- A pane that covers a twin-lens camera in the side of a driverless van's sensor head, two per van, 1,000 a year.
- Datum: the midpoint between the lenses, on the outer face of the head's painted ABS cover.
- The cover has two round holes, 35 mm across, centred 22 mm ahead of and behind the datum.
- The camera stands on the frame behind the cover and does not touch it.
- The face around the holes is flat for at least 65 mm ahead of and behind the datum, 55 mm above it and 35 mm below.
- The pane must let the camera see out, hide it from view, and keep out rain and washing jets.
- The cover warms and grows in the sun.
- No load beyond wind, brushes and a wiping cloth.

One pane over both holes leaves a single edge to seal. I cut it by laser from 3 mm smoked acrylic: the camera sees through it, while from outside the openings look like one dark band. A laser also leaves acrylic with a smooth, clear edge that needs no polishing.

The holes together span 79 x 35 mm. The pane is 114 x 46 mm, so an adhesive border of 17.5 mm remains at the ends and 5.5 mm above and below. It stays on the flat part of the face, where it needs no bending.

It is bonded to the outside of the cover, without screws, since holes near the edge of acrylic start cracks. Acrylic and ABS grow by similar amounts when warm, so the bond is little strained. Corners of 8 mm radius keep brushes and cloths from catching and lifting it.

The model, in FreeCAD:

```python
"""Side window."""

import FreeCAD as App
import Part
from FreeCAD import Vector

COVER_T = 3


def block(xs, ys, zs, r=0):
    """A block between limits (a single number stands for plus and minus); r rounds its upright edges."""
    (x0, x1), (y0, y1), (z0, z1) = (sorted(v) if isinstance(v, tuple) else (-v, v) for v in (xs, ys, zs))
    box = Part.makeBox(x1 - x0, y1 - y0, z1 - z0, Vector(x0, y0, z0))
    if not r:
        return box
    upright = [e for e in box.Edges if e.BoundBox.XLength < 0.01 and e.BoundBox.YLength < 0.01]
    return box.makeFillet(r, upright)


pane = block(57, 23, (0, COVER_T), 8)

result = pane
Part.show(result)
```
